This bulkhead stands behind a survey drone's avionics bay and carries the parachute box. Places are x from the centreline and z above the skid's sole, in mm.
- Shell inside: about 220 wide, z 14 to 250.
- Front, tenons 20 x 3 at x ±16: deck from z 44, receiver shelf from z 174.
- Front, keel beams 3 thick at x ±52, z 29 to 38. On landing each pushes up with 175 N.
- Rear, box floor: tenons 20 x 2 at x ±30, from z 116. Box sides: tenons 2 x 40 at x ±63, middle z 161.
- Rear, latch servo: M2 screws at x -11.5 and 25.5, z 203.5; its arm sweeps at z 226.5.
- Tail leads pass near x -25, z 73; a strap and a lead pass at x ±36, z 146.
- 100 a year.

Apart from the shell, everything that meets this frame arrives as a tenon or a screw, so a flat plate with slots does the job. Laser-cut 3 mm plywood puts all the slots in place at once, with 0.2 mm of play, and they then locate the decks for bonding.

The plate is solid only where something pushes on it. The floor runs from the belly up to z 53. Two keel beams at 175 N, 58 mm in from the sides, bend it with 10 N m. At the keel slots that is about 17 MPa, roughly half of what plywood bears.

A second panel, z 109 to 216.5, carries the box, the shelf and the servo, and stops 10 mm below the arm's plane. Between the two is an open bay for the tail leads. Above, only a rim about 13 mm wide remains.

Two 36 mm holes pass the strap and the latch lead. The smaller round holes save weight.

The part in FreeCAD (millimetres):

```python
"""Chute frame."""

import FreeCAD as App
import Part
from FreeCAD import Vector
from math import cos, hypot, radians, sin, tan

BODY_WALL = 1.0
BOND = 0.18
SLOT_PLAY = 0.2
PLY = 3
THIN_PLY = 2
TENON = 20
BODY_ROWS = [
    (80, 54, 38, 149, 2.3, 2.3), (156, 78, 25, 184, 2.6, 2.7), (250, 98, 16, 215, 3.1, 3.6), (354, 109, 9, 234, 3.7, 4.4),
    (478, 116, 4, 248, 3.8, 4.6), (624, 118, 3, 256, 3.8, 4.6), (790, 115, 8, 254, 3.8, 4.6), (957, 105, 24, 245, 3.8, 4.6),
    (1144, 85, 49, 236, 3.8, 4.5), (1352, 56, 85, 231, 3.7, 4.3), (1560, 38, 116, 226, 3.6, 4.0), (1688, 33, 129, 221, 3.5, 3.7),
    (1820, 23, 140, 210, 3.0, 3.0),
]
BODY_DRAFT = 1.6  # back and belly fall away from the centre seam
SERVO_LUGS = (-11.5, 25.5)
SERVO_LUG_Z = -23
CHUTE_FRAME = 855
FRAME_BAND = 13
KEEL_X, KEEL_TENONS = 52, ((17, 26), (29, 38))
DECK_Z, BOX_Z, BOX_WIDTH, BOX_HEIGHT, GNSS_Z, LATCH_Z = 44, 116, 124, 86, 174, 226.5
NARROW_TENONS = (-16, 16)
CLEAR_M2 = 2.2


def steps(a, b, count):
    return [a + (b - a) * k / count for k in range(count + 1)]


def blend(rows, s):
    """The values at station s on a smooth curve through the rows."""
    k = min(max(sum(r[0] <= s for r in rows) - 1, 0), len(rows) - 2)
    h = rows[k + 1][0] - rows[k][0]
    t = (s - rows[k][0]) / h

    def slope(i, c):
        j = min(max(i, 1), len(rows) - 2)
        (a, u), (b, v), (d, w) = ((r[0], r[c]) for r in rows[j - 1:j + 2])
        return (v - u) / (b - a) + ((w - v) / (d - b) - (v - u) / (b - a)) / (d - a) * (2 * rows[i][0] - a - b)

    return [(1 + 2 * t) * (1 - t) ** 2 * rows[k][c] + t * (1 - t) ** 2 * h * slope(k, c) + t * t * (3 - 2 * t) * rows[k + 1][c] + t * t * (t - 1) * h * slope(k + 1, c)
            for c in range(1, len(rows[0]))]


def beside(curve, k, inset):
    """The point of a plane curve at k, moved to its right."""
    (u, v), (u0, v0), (u1, v1) = curve(k), curve(k - 1e-4), curve(k + 1e-4)
    run = hypot(u1 - u0, v1 - v0)
    return u + inset * (v1 - v0) / run, v - inset * (u1 - u0) / run


def through(points):
    curve = Part.BSplineCurve()
    curve.interpolate(Points=[Vector(x, y, 0) for x, y in points], Parameters=[float(k) for k in range(len(points))])
    return curve.toShape()


def patch(x, y):
    return Part.makeBox(x[1] - x[0], y[1] - y[0], PLY, Vector(x[0], y[0], 0))


def body_point(y, angle, inset=0.0):
    """(x, z) on the section at y; the angle runs from the back (0) over the left side to the belly (180)."""
    def curve(a, y=y):
        half, low, high, below, above = blend(BODY_ROWS, y)
        s, c = sin(radians(a)), cos(radians(a))
        n = above if c > 0 else below
        r = (abs(s) ** n + abs(c) ** n) ** (-1 / n)
        return half * r * s, (low + high) / 2 + ((high - low) / 2 - half * r * s * tan(radians(BODY_DRAFT))) * r * c

    (x, z), (x1, z1), (x2, z2) = curve(angle), beside(curve, angle, 1), curve(angle, y + 0.05)
    taper = ((x2 - x) * (x1 - x) + (z2 - z) * (z1 - z)) / 0.05
    depth = inset * hypot(1, taper)
    return x + (x1 - x) * depth, z + (z1 - z) * depth


def section_plate(station, thickness, inset):
    """The largest flat plate of this thickness that stands at station inside the fuselage."""
    points = []
    for angle in steps(0, 180, 24):
        both = []
        for y in (station, station - thickness):
            x, z = body_point(y, angle, inset)
            both.append((hypot(x, z - sum(blend(BODY_ROWS, y)[1:3]) / 2), x * (0 < angle < 180), z))
        points.append(min(both)[1:])
    other = [(-x, z) for x, z in points]
    outline = Part.Wire([through(points), through(other[::-1])])
    return Part.Face(outline).extrude(Vector(0, 0, thickness))


def mortises(z, thickness=PLY, xs=(-30, 30)):
    return [patch((x - (TENON + SLOT_PLAY) / 2, x + (TENON + SLOT_PLAY) / 2), (z - SLOT_PLAY / 2, z + thickness + SLOT_PLAY / 2)) for x in xs]


def bar(z0, z1):
    return patch((-150, 150), (z0, z1))


def keel_mortises(bay):
    low, high = KEEL_TENONS[bay]
    return [patch((x - (PLY + SLOT_PLAY) / 2, x + (PLY + SLOT_PLAY) / 2), (low - SLOT_PLAY / 2, high + SLOT_PLAY / 2)) for x in (KEEL_X, -KEEL_X)]


def box_mortises():
    middle = BOX_Z + THIN_PLY + BOX_HEIGHT / 2
    sides = [patch((x - (THIN_PLY + SLOT_PLAY) / 2, x + (THIN_PLY + SLOT_PLAY) / 2), (middle - TENON - SLOT_PLAY / 2, middle + TENON + SLOT_PLAY / 2)) for x in ((BOX_WIDTH + THIN_PLY) / 2, -(BOX_WIDTH + THIN_PLY) / 2)]
    return mortises(BOX_Z, THIN_PLY) + sides


holes = [(x, LATCH_Z + SERVO_LUG_Z, CLEAR_M2) for x in SERVO_LUGS] + [(x, 146, 36) for x in (-36, 36)] + [(x, z, 22) for x in (-81, 81) for z in (140, 176)] + [(-42, 197, 16)]
cuts = mortises(DECK_Z, xs=NARROW_TENONS) + mortises(GNSS_Z, xs=NARROW_TENONS) + box_mortises() + keel_mortises(1)
cuts += [Part.makeCylinder(d / 2, PLY, Vector(x, y, 0)) for x, y, d in holes]

# A ring inside the fuselage, with bars across it
plate = section_plate(CHUTE_FRAME, PLY, BODY_WALL + BOND)
windows = section_plate(CHUTE_FRAME, PLY, BODY_WALL + FRAME_BAND)
windows = windows.cut([bar(0, DECK_Z + 9), bar(BOX_Z - 7, LATCH_Z - 10)])

result = plate.cut(windows.Solids + cuts)
Part.show(result)
```
